An electric actuator folds a wheelchair's seat. Its rod end swings on this pin, which spans two steel plates. Measured from the middle of the span:

- The actuator's eye is central, 20 mm wide, with a 16 mm bore, and turns on the pin
- Plastic spacers with a 16.2 mm bore fill the room beside the eye
- The plates' inner faces are at 24 mm to each side; each plate is 6 mm thick with a reamed 10 mm hole
- The pin also holds the plates at their distance, and must come out with hand tools
- Load: 7.2 kN across the pin, through the eye
- Splashes; 2,000 a year

Bending decides this pin. Each plate takes 3,600 N, and about 22 mm of effective lever gives 79 N m in the middle. On a 16 mm diameter, with 402 mm³, that is 197 MPa, so the pin is turned from tempered 42CrMo4 bar.

The 16 mm body is 48 mm long and ends in shoulders against the plates. Spigots of 9.96 mm enter the reamed holes. They are 5.8 mm long in 6 mm plates, so an end screw with a flange pulls the plate against the shoulder and not against the spigot.

Both ends are tapped M6, 14 mm deep. The holes end well before the middle, where the bending is greatest. At the shoulder a spigot has about 50 mm² left round the thread, or 73 MPa of shear. Lead-ins of 0.3 mm help it into the plates, and zinc keeps rust off.

The model, in FreeCAD:

```python
"""Rod pin."""

import math

import FreeCAD as App
import Part
from FreeCAD import Vector

SIDES = (1, -1)  # left, right
PIN_D = 10
ROD_PLATE_IN = 24
ROD_PLATE_T = 6
ROD_PLATE_OUT = ROD_PLATE_IN + ROD_PLATE_T
LINK_PIN_D = 16


def tan(angle):
    return math.tan(math.radians(angle))


def profile(points):
    """A half section (r, z) in the XZ plane, to revolve about Z."""
    return Part.Face(Part.makePolygon([Vector(r, 0, z) for r, z in [*points, points[0]]]))


def turned(points):
    return profile(points).revolve(Vector(0, 0, 0), Vector(0, 0, 1), 360)


PITCH = {3: 0.5, 4: 0.7, 5: 0.8, 6: 1, 8: 1.25, 20: 1.5}
TAP_DRILL = {3: 2.5, 4: 3.3, 5: 4.2, 6: 5, 8: 6.8, 20: 18.5}


def bore_depth(d, depth):
    """How deep the drill's full diameter goes."""
    return depth + 3 * PITCH[d]


def bored(at, along, d, depth):
    r = d / 2
    core = TAP_DRILL[d] / 2
    end = bore_depth(d, depth)
    shape = turned([(0, -0.5), (r, -0.5), (r, depth), (core, depth), (core, end), (0, end + core / tan(59))])
    shape.Placement = App.Placement(at, App.Rotation(Vector(0, 0, 1), along))
    return shape


def stepped(steps, lead=0.5):
    """The outline of a shaft from (diameter, from, to), with a lead-in at each end."""
    points = [p for d, z0, z1 in steps for p in ((d / 2, z0), (d / 2, z1))]
    (r0, z0), (r1, z1) = points[0], points[-1]
    return [(r0 - lead, z0), (r0, z0 + lead), *points[1:-1], (r1, z1 - lead), (r1 - lead, z1)]


def spindle(points, bores):
    part = turned([(0, points[0][1]), *points, (0, points[-1][1])])
    for b in bores:
        part = part.cut(bored(*b))
    return part


def two_ended(d, half, end_d, end, lead):
    """The outline of a shaft with a smaller spigot on each end."""
    return stepped([(end_d, -half - end, -half), (d, -half, half), (end_d, half, half + end)], lead)


def tapped_ends(half, d, depth):
    return [(Vector(0, 0, s * half), Vector(0, 0, -s), d, depth) for s in SIDES]


result = spindle(
    two_ended(LINK_PIN_D, ROD_PLATE_IN, PIN_D - 0.04, ROD_PLATE_T - 0.2, 0.3),
    tapped_ends(ROD_PLATE_OUT - 0.2, 6, 14),
)
Part.show(result)
```
